The fixed end of a cable chain has to be held behind a column tube. Take as datum the point midway between two M4 threads in the tube's rear face, which are 50 mm apart vertically in a 6.35 mm wall. The chain's back lies in a vertical plane 24 mm to the right of that point, seen from the front of the column, and square to the tube's face; the chain lies to the right of this plane. Its end piece is fixed by two M4 screws, 22 mm above the datum, at 68.5 and 96.5 mm from the tube; the chain is 60 mm wide and its middle is 82.5 mm from the tube. It rises from its end piece and stands up to 1 m above the datum. Chain and lines weigh about 2 kg. The column accelerates sideways at 8 m/s², and the chain's other end moves vertically at the same rate. The room is clean, and ten brackets are needed a year.

An angle suits two faces that stand square to each other: a 35 mm foot on the tube and a wall reaching 111 mm back. It is laser cut from 3 mm sheet, bent once and anodised.

The wall is 76 mm high. Vertical forces act in its plane, about 36 N at 82.5 mm, and load the two foot screws with some 60 N. Sideways, 2 kg at 8 m/s² gives 16 N and about 11 MPa at the bend. With the chain at its tallest, this force acts some 0.6 m above the datum and twists the wall with up to 9.6 N·m. That gives about 42 MPa in shear, where 5052-H32 sheet yields at some 110 MPa, and 190 N across each foot screw, which its clamping force holds by friction. So no gusset is needed for strength.

The wall is too thin for a good M4 thread, so its two 5.4 mm holes take pressed-in nuts. The chain can then be screwed on from its open side. The foot has 4.5 mm clearance holes for screws into the tube.

The model, in CadQuery:

```python
"""Z chain bracket. x points right, y down and z back, away from the tube. The brief's datum is at (-24, 0, 0)."""

import cadquery as cq

CLEARANCE = {3: 3.4, 4: 4.5, 5: 5.5, 6: 6.6, 8: 9}
CLINCH = {3: (4.2, 6.3, 1.5), 4: (5.4, 7.9, 2)}  # hole, body, height
TRACK_Y = -26
TUBE_DEPTH = 127
TUBE_Y = -14
CHAIN_Y = 106
END_SCREWS_APART = 28
PLATE = 3
TUBE_BACK, Z_BRACKET_ARM = TRACK_Y + TUBE_Y + TUBE_DEPTH / 2, 22


def angle(width, foot, height):
    """A sheet that lies on z = 0, with a wall bent up from it. The wall's outer face stands at x = 0."""
    bend = 2 * PLATE
    return (
        cq.Workplane("XZ")
        .moveTo(-foot, 0)
        .lineTo(-bend, 0)
        .tangentArcPoint((0, bend), relative=False)
        .lineTo(0, height)
        .lineTo(-PLATE, height)
        .lineTo(-PLATE, bend)
        .tangentArcPoint((-bend, PLATE), relative=False)
        .lineTo(-foot, PLATE)
        .close()
        .extrude(width / 2, both=True)
    )


nut_holes = (
    cq.Workplane("YZ", origin=(-PLATE, -Z_BRACKET_ARM, CHAIN_Y - TUBE_BACK))
    .rarray(1, END_SCREWS_APART, 1, 2)
    .circle(CLINCH[4][0] / 2)
    .extrude(PLATE)
)
screw_holes = (
    cq.Workplane("XY", origin=(-24, 0, 0))
    .rarray(1, 50, 1, 2)
    .circle(CLEARANCE[4] / 2)
    .extrude(PLATE)
)

bracket = angle(76, 35, 111).cut(nut_holes).cut(screw_holes)

result = bracket
```
